We need the cam that turns a shaft's rotation into the contact stroke of a load break switch. Depths run rearward from the mouth of its well.

- Well: 24.6 mm across, 6.1 mm deep, with a fixed 3 mm pivot. Ribs of the shaft's housing lie across its mouth and keep the cam in.
- Shaft: a two-pointed star, a rhombus of 14.4 x 5.2 mm grown by 1 mm all round, reaching 4.3 mm deep. It turns 114°, clockwise from the front to close, and its points face the lugs at 57°; past 57°, either way, springs throw it on.
- Contact carrier: two opposite lugs from 9.75 mm radius outward, 2.2 mm thick, 24° long, ends slanted 5° a millimetre, clockwise toward the rear. Their front faces stand at 4.4 mm in OFF and 0.2 mm in ON. They drop in from behind, in OFF.

Contacts touch after 3.2 mm of stroke. They must touch and part only during the throw. In ON, contact springs push the lugs rearward with 24 N. A welded contact must block the cam against 4 N m.

Shaft and well are glass-filled nylon, greased. Volume: 100,000 a year.

Contacts must switch past the shaft's centre in both directions, which a cam fixed to the shaft cannot do. The star's pocket therefore gives 24° of free travel. The contacts touch with the cam at 47°, so with the shaft at 71° when closing and 47° when opening. Each lies past 57° in its own direction.

Two grooves drive the lugs both ways with no spring between, so a weld stops the cam. At 4 N m each groove takes 4 / (2 x 0.01075) = 186 N in the direction of turning.

The first 3.2 mm take 16° of cam, a slope of 47° at 10.75 mm radius. The last 1 mm takes 7° and ends at 54°. When opening, the flat ON part thus carries the contact springs until 3° past centre, and they cannot run the cam ahead early.

Acetal runs well on glass-filled nylon. A 6 mm ring at the back takes the thrust with 0.1 mm of play. The OFF part of each groove is open behind and the ON part in front, so two mould halves form them without slides.

CAD program (FreeCAD, mm):

```python
"""Face cam. Its two grooves drive the carrier both ways; the star picks it up late, so that it switches only past centre"""

import math

import FreeCAD as App
import Part
from FreeCAD import Vector

DRAFT = 0.5
PLAY = 0.2  # a side, between mouldings that run on each other
FIT = 0.1  # a side, between mouldings that nest
RIB = 1.2
FRONT_WALL = 2
THROW, LOST = 90, 24  # degrees that the face cam turns, and its free travel on the shaft
SWING = THROW + LOST  # of the cam shaft, which goes over centre half way
CORE_D = 3.2
LOBE_PITCH_R = 7.2
LOBE_WAIST = 2.6
LOBE_R = 1
STAR_END = 4.3
GAP, OVERTRAVEL = 3.2, 1
STROKE = GAP + OVERTRAVEL
CAM_R, CAM_HUB_R, CAM_END, THRUST_D, WELL_END = 12, 9.5, 5.8, 6, 6.1
RAMP_START, RAMP, PRESS_RAMP, LUG_SPAN, BACKLASH = 31, 16, 7, 24, 1.2  # degrees of the face cam; gap and overtravel take one ramp each
LUG_Z, LUG_T = PLAY + STROKE, 2.2
TWIST = RAMP / GAP  # degrees a millimetre
LUG_TOE = (LUG_SPAN + LUG_T * TWIST) / 2

ORIGIN = Vector(0, 0, 0)
SLOPE = math.degrees(math.atan2(LOBE_PITCH_R, LOBE_WAIST))  # direction that the star's first flank faces
LEAN = math.tan(math.radians(DRAFT))


def up(z):
    return Vector(0, 0, z)


def polar(radius, angle):
    return Vector(radius * math.cos(math.radians(angle)), radius * math.sin(math.radians(angle)), 0)


def turned(shape, angle):
    return shape.rotated(ORIGIN, Vector(0, 0, 1), angle)


def outline(arcs):
    """Closed wire through arcs of (centre, radius, start, end), with straight lines across the gaps."""
    edges = []
    for i, (centre, radius, start, end) in enumerate(arcs):
        first, middle, last = [centre + polar(radius, a) for a in (start, (start + end) / 2, end)]
        edges.append(Part.Arc(first, middle, last).toShape())
        centre, radius, start, end = arcs[(i + 1) % len(arcs)]
        following = centre + polar(radius, start)
        if last.distanceToPoint(following) > 1e-6:
            edges.append(Part.makeLine(last, following))
    return Part.Wire(edges)


def drafted(root, top):
    """A pocket's core between two outlines, its walls leaning in by the mould's draft."""
    return Part.makeLoft([root, top.translated(up(STAR_END))], True, True)


def sector(radius, start, end, bore):
    return outline([(ORIGIN, radius, start, end), (ORIGIN, bore, end, start)])


def ramp(z, rise, start, span, twist, bore):
    """A length of helical thread on the face cam's rim; it turns by twist for each millimetre that it rises."""
    pipe = Part.BRepOffsetAPI.MakePipeShell(Part.Wire([Part.makeLine(ORIGIN, up(rise))]))
    pipe.setAuxiliarySpine(Part.makeHelix(360 / twist, rise, 1), False, 0)
    pipe.add(sector(CAM_R + 2, start, start + span, bore))
    pipe.build()
    pipe.makeSolid()
    return pipe.shape().translated(up(z))


def star(turn, play=0):
    """Outline of the detent star, turned so far from OFF."""
    arcs = []
    for corner, radius, half in (
        (0, LOBE_PITCH_R, SLOPE),
        (90, LOBE_WAIST, 90 - SLOPE),
        (180, LOBE_PITCH_R, SLOPE),
        (270, LOBE_WAIST, 90 - SLOPE),
    ):
        angle = corner + turn - SWING / 2
        arcs.append((polar(radius, angle), LOBE_R + play, angle - half, angle + half))
    return outline(arcs)


def side_pocket(inset=0):
    """Outline of the pocket beside the star's travel, on +y, with the middle of the travel along x."""
    fillet = 0.6
    wall = LOBE_R + FRONT_WALL
    facing = SLOPE + LOST / 2  # of the flank that bounds the pocket
    reach = LOBE_WAIST * math.sin(math.radians(SLOPE)) + wall + fillet  # from the axis to the fillets' centres, square to the flank
    waist_angle = 90 - LOST / 2
    waist = polar(LOBE_WAIST, waist_angle)
    rim = CAM_HUB_R - RIB

    # Where the fillets touch the waist's arc and the rim
    beyond = reach - LOBE_WAIST * math.cos(math.radians(facing - waist_angle))
    at_waist = facing - math.degrees(math.acos(beyond / (wall + fillet)))
    at_rim = facing - math.degrees(math.acos(reach / (rim - fillet)))

    r = fillet - inset
    right = [
        (waist, wall + inset, 180 - facing, at_waist),
        (waist + polar(wall + fillet, at_waist), r, at_waist - 180, facing - 180),
        (polar(rim - fillet, at_rim), r, facing - 180, at_rim),
    ]
    left = [(Vector(-c.x, c.y, 0), radius, 180 - end, 180 - start) for c, radius, start, end in reversed(right)]
    notch = (Vector(0, reach / math.sin(math.radians(facing)), 0), r, facing - 180, -facing)
    return outline([notch] + right + [(ORIGIN, rim - inset, at_rim, 180 - at_rim)] + left)


# The hub covers the groove's floors, which lie at different depths so that they don't coincide
closing, dwell = -LUG_TOE - RAMP_START, PLAY + LUG_T
well = ramp(0, WELL_END, closing - LUG_Z * TWIST, LUG_SPAN + BACKLASH, TWIST, CAM_HUB_R - 1)
# The overtravel's ramp is short, so that the ON dwell bears the contact springs until the star is past centre
press_start = closing + LUG_T * TWIST - RAMP - PRESS_RAMP
press = ramp(dwell, 2 * OVERTRAVEL, press_start, RAMP, PRESS_RAMP / OVERTRAVEL, CAM_HUB_R - 0.25)
# The OFF dwell is open behind, where the carrier's lug drops in, and the ON dwell in front
off_dwell = Part.Face(sector(CAM_R + 1, closing + TWIST, LOST + LUG_TOE + BACKLASH, CAM_HUB_R - 0.5))
off_dwell = off_dwell.extrude(up(LUG_T)).translated(up(LUG_Z))
on_dwell = Part.Face(sector(CAM_R + 1, -THROW - LUG_TOE - BACKLASH, closing + 1.5 * TWIST, CAM_HUB_R - 0.5))
on_dwell = on_dwell.extrude(up(LUG_Z)).translated(up(dwell - LUG_Z))

height = CAM_END - FIT
cam = Part.makeCone(CAM_R, CAM_R - height * LEAN, height, up(FIT))
cam = turned(cam, closing + 1.25 * TWIST)  # the cone's seam falls in a groove
for part in (off_dwell, on_dwell, well, press):
    cam = cam.cut(part).cut(turned(part, 180))
hub = turned(Part.makeCylinder(CAM_HUB_R, height, up(FIT)), SWING / 2)
thrust = Part.makeCylinder(THRUST_D / 2, WELL_END - 2 * FIT, up(FIT))
cam = cam.fuse(hub).removeSplitter().fuse(thrust).removeSplitter()

# The star has its free travel in the middle pocket; two more core the cam out
taper = STAR_END * LEAN
middle = (LOST - SWING) / 2
side = drafted(side_pocket(), side_pocket(taper))

waist_r = LOBE_WAIST + LOBE_R + FIT
tip_r = LOBE_PITCH_R + LOBE_R + FIT
half = LOST / 2 + 2
corners = [ORIGIN, polar(2 * tip_r, 180 - half), polar(2 * tip_r, 180 + half), ORIGIN]
wedge = Part.Face(Part.makePolygon(corners)).extrude(Vector(-taper / math.sin(math.radians(half)), 0, STAR_END))
travel = Part.makeCone(tip_r, tip_r - taper, STAR_END).common(wedge)

pockets = [
    turned(side, middle),
    turned(side, middle + 180),
    drafted(star(0), star(0, -taper)),
    drafted(star(LOST), star(LOST, -taper)),
    Part.makeCone(waist_r, waist_r - taper, STAR_END),
    turned(travel, middle),
    turned(travel, middle + 180),
]
for pocket in pockets:
    cam = cam.cut(pocket.translated(up(FIT)))
cam = cam.cut(Part.makeCylinder(CORE_D / 2, WELL_END))

result = cam.removeSplitter()
Part.show(result)
```
